- Fixed axle for an intermediate gear inside a cast aluminium gear carrier.
- Datum: the drum's boss face. The drum has a 24 mm hole, 12 mm deep. The lid's boss face is 54 mm above, with a like hole in line, and the lid is lowered on last.
- The gear is 36 mm wide, with its underside at 7 mm. A 6206 bearing (30 × 62 × 16) is pressed into each end of it.
- The gear, with its bearings, must slide on by hand while its teeth are brought into mesh, and then stay in place.
- At peak the two meshes push the gear sideways with 2 kN together.
- Oil splash, warm running.
- Four per machine, 600 a year.

Held only in the drum, the axle would bend and tilt the gear, so it is supported at both ends. The lower spigot is 24.04 mm and pressed in; the upper one is 23.96 mm, so that the lid slides over it. Both stop 1 mm short of the bottom of their holes.

The 29.99 mm seat gives the inner rings a hair of play. That is allowed here, because the load stands still against the axle and the tight rings are those in the gear. A 37 mm collar, 7 mm high, carries the lower inner ring without touching the outer one. A circlip groove at 43 mm holds the upper ring.

With 2 kN near mid-span the moment is about 32 N m, or 12 MPa in the 30 mm section. C45 is ample without hardening. The axle is turned, and its seats are ground in one holding.

The model, in build123d:

```python
"""Idler axle."""

from build123d import *

SLIP = 0.04
PRESS = 0.04
ON_AXLE = 0.01  # play of an idler's inner rings on their axle (g6); only the outer rings, which turn under the load, are tight
B6206 = (30, 62, 16)
GEAR_W = 30
IDLER_W = 36
DRUM_Z = 114
DRUM_H = 84
DRUM_BOSS = 30
AXLE_SPIGOT = 24
AXLE_DEPTH = 12
BOSS_Z = DRUM_Z + DRUM_BOSS
LID_Z = DRUM_Z + DRUM_H
GEAR_Z = BOSS_Z + 10
IDLER_Z = GEAR_Z - (IDLER_W - GEAR_W) / 2


def stepped(start, outside, inside=(), lead=0.5):
    """Half the section of a turned piece, from (diameter, up to z) steps, with a lead-in at each outer corner."""
    def wall(steps):
        return [p for (d, z), low in zip(steps, (start, *(z for _, z in steps))) for p in (Vector(d / 2, low), Vector(d / 2, z))]
    corners, points = wall(outside) + wall(inside or [(0, outside[-1][1])])[::-1], []
    for a, b, c in zip(corners[-1:] + corners, corners, corners[1:] + corners[:1]):
        size = min(lead, 0.4 * (b - a).length, 0.4 * (c - b).length)
        sharp = b.X == 0 or (b - a).cross(c - b).Z <= 0 or size < 0.2
        points += [b] if sharp else [b + (a - b).normalized() * size, b + (c - b).normalized() * size]
    return [(p.X, p.Y) for p in points]


top, end = IDLER_Z + IDLER_W - BOSS_Z, LID_Z - BOSS_Z
with BuildPart() as axle:
    with BuildSketch(Plane.XZ):  # the groove takes a circlip DIN 471 30 x 1.5
        Polygon(*stepped(1 - AXLE_DEPTH, [(AXLE_SPIGOT + PRESS, 0), (37, IDLER_Z - BOSS_Z), (B6206[0] - ON_AXLE, end - 0.5), (AXLE_SPIGOT - SLIP, end + AXLE_DEPTH - 1)]), align=None)
        with Locations((28.6 / 2, top)):
            Rectangle(2, 1.6, align=(Align.MIN, Align.MIN), mode=Mode.SUBTRACT)
    revolve(axis=Axis.Z)

result = axle.part
```
